- Holds the lower end of an upright hydraulic cylinder on its foot. The cylinder swings in a spherical bearing but may turn about its own axis by no more than 3°.
- Datum: centre of the mounting face, z up, x along the pin.
- Pin axis at z 125. Sleeve and cap on the pin are 69.97 mm across and sit in the two supports. The sleeve's collar, 80 mm across, seats at x 62.5; its other end is at x 96.5, and the pin's head, also 80 mm across, must clamp the support just beyond it.
- The cylinder's eye is 60 mm thick, with flat sides and a 76 mm radius.
- The foot's pad is 300 × 260 mm, with M20 threads at x ±128, y ±33 and ±99. A round-ended key 32 mm wide and 250 mm long stands 7 mm proud along x.
- Load: 236 kN, up or down. Indoors.
- Eight a year.

Two lugs on a thick seat must hold one pin line under a reversing 236 kN. I cast them in one piece of steel, so no weld lies at the lug roots. The roots have 8 mm fillets and the sides 1.2° of draft.

The lugs are milled 125 mm apart inside and bored 70 mm. Spot faces leave 35 mm of lug for the pin to clamp. Beside the bore, less the tapped hole, both lugs together keep at least 6,160 mm², so the mean stress there is at most 236,000 / 6,160 = 38 MPa; it peaks higher at the bore's edge.

An M12 thread in each lug, 64 mm beside the pin, takes a brass-tipped screw that faces the eye's flat side. Set 2.5 mm off, the screws stop the turn at 2.5 / 64 rad, about 2.2°.

The seat is 35 mm thick, with eight 22 mm holes. A keyway 7.4 mm deep clears the key's top, so the seat rests on the pad.

The part in CadQuery (millimetres):

```python
"""Guide clevis."""

import math
import cadquery as cq

SEAT_L, SEAT_W, SEAT_T = 300, 260, 35
SEAT_SCREWS = [(x, y) for x in (-128, 128) for y in (-99, -33, 33, 99)]
SEAT_SCREW_HOLE_D = 22
SCREW_SEAT_D, SCREW_SEAT_SUNK = 34, 2
KEY_L, KEY_W, KEY_H, KEY_SUNK = 250, 32, 18, 11  # DIN 6885, on the feet
LUG_R, LUG_T, LUG_H, LUG_FOOT, LUG_GAP, LUG_BORE = 85, 42, 90, 232, 118, 70
DRAFT, LUG_ROOT_R, LUG_EDGE_R = 1.2, 8, 4
LUG_SEAT_D, LUG_SEAT_SUNK = 84, 3.5  # spot faces round the bore, on both sides of each lug
TRACK_H = 107  # each lug's inside is milled flat this far from its tip, level with the spot face
PIN_H = LUG_H + SEAT_T
LUG_INSIDE, LUG_OUTSIDE = LUG_GAP / 2 + LUG_SEAT_SUNK, LUG_GAP / 2 + LUG_T - LUG_SEAT_SUNK
GUIDE_SCREW_R = 64
SEAT_KEYWAY = (KEY_L + 0.4, KEY_W + 0.06, KEY_H - KEY_SUNK + 0.4)
LEAD_IN = 1
GUIDE_SCREW_D = 12
NUT_SEAT_D, NUT_SEAT_X = 30, LUG_GAP / 2 + LUG_T - 3
NUT_SEAT_SUNK = 4  # clears the drafted outside of the lug


def ear(plane, radius, foot, height):
    """A round end about the plane's origin with straight flanks to a foot at y = -height."""
    touch = math.atan2(height, foot / 2) - math.acos(radius / math.hypot(height, foot / 2))
    x, y = radius * math.cos(touch), -radius * math.sin(touch)
    return (
        plane.moveTo(-foot / 2, -height)
        .lineTo(foot / 2, -height)
        .lineTo(x, y)
        .threePointArc((0, radius), (-x, y))
        .close()
    )


def clevis_casting():
    """The clevis as cast, lugs down in the mould; its seat is z = 0."""
    slope, top = math.tan(math.radians(DRAFT)), PIN_H + LUG_R
    half = LUG_T / 2 + LUG_H * slope
    drafted = (
        cq.Workplane("XZ", origin=((LUG_GAP + LUG_T) / 2, 0, SEAT_T))
        .polyline([(-half, 0), (half, 0), (half - top * slope, top), (-half + top * slope, top)])
        .close()
        .extrude(SEAT_W, both=True)
    )
    lug = (
        ear(cq.Workplane("YZ", origin=(LUG_GAP / 2 - LUG_T, 0, PIN_H)), LUG_R, LUG_FOOT, LUG_H)
        .extrude(3 * LUG_T)
        .intersect(drafted)
        .edges()
        .filter(lambda e: e.Center().z > SEAT_T + 1 and e.BoundingBox().xlen < LUG_T / 2)
        .fillet(LUG_EDGE_R)
    )
    outline = cq.Sketch().rect(SEAT_L, SEAT_W).vertices().fillet(LUG_EDGE_R)
    lug_roots = cq.selectors.BoxSelector(
        (-SEAT_L / 2 + 5, -SEAT_W / 2 + 5, SEAT_T - 1),
        (SEAT_L / 2 - 5, SEAT_W / 2 - 5, SEAT_T + 1),
        boundingbox=True,
    )
    return (
        cq.Workplane("XY")
        .placeSketch(outline)
        .extrude(SEAT_T, taper=DRAFT)
        .union(lug)
        .union(lug.mirror("YZ"))
        .edges(lug_roots)
        .fillet(LUG_ROOT_R)
    )


keyway = cq.Workplane("XY").slot2D(*SEAT_KEYWAY[:2]).extrude(SEAT_KEYWAY[2])
track = cq.Workplane("XY", origin=(0, 0, PIN_H + LUG_R - TRACK_H)).box(
    2 * LUG_INSIDE, SEAT_W, 2 * TRACK_H, centered=(True, True, False)
)
inner_spot_faces = (
    cq.Workplane("YZ", origin=(-LUG_INSIDE, 0, PIN_H)).circle(LUG_SEAT_D / 2).extrude(2 * LUG_INSIDE)
)
clevis = clevis_casting().cut(keyway).cut(track).cut(inner_spot_faces)

nut_seat_top = NUT_SEAT_X + NUT_SEAT_SUNK
for plane, side in (("YZ", 1), ("ZY", -1)):
    bore_plane = cq.Workplane(plane, origin=(side * LUG_OUTSIDE, 0, PIN_H))
    screw_plane = cq.Workplane(plane, origin=(side * nut_seat_top, GUIDE_SCREW_R, PIN_H))
    outer_spot_face = bore_plane.circle(LUG_SEAT_D / 2).extrude(SEAT_L / 2 - LUG_OUTSIDE)
    clevis = (
        clevis.cut(outer_spot_face)
        .copyWorkplane(bore_plane)
        .pushPoints([(0, 0)])
        .cskHole(LUG_BORE, LUG_BORE + LEAD_IN, 90, depth=LUG_T)
        # guide screw, with a seat for its lock nut
        .copyWorkplane(screw_plane)
        .pushPoints([(0, 0)])
        .cboreHole(GUIDE_SCREW_D, NUT_SEAT_D, NUT_SEAT_SUNK, depth=nut_seat_top - LUG_GAP / 2 + 2)
    )

# clevis screws
result = (
    clevis.copyWorkplane(cq.Workplane("XY", origin=(0, 0, SEAT_T)))
    .pushPoints(SEAT_SCREWS)
    .cboreHole(SEAT_SCREW_HOLE_D, SCREW_SEAT_D, SCREW_SEAT_SUNK)
)
```
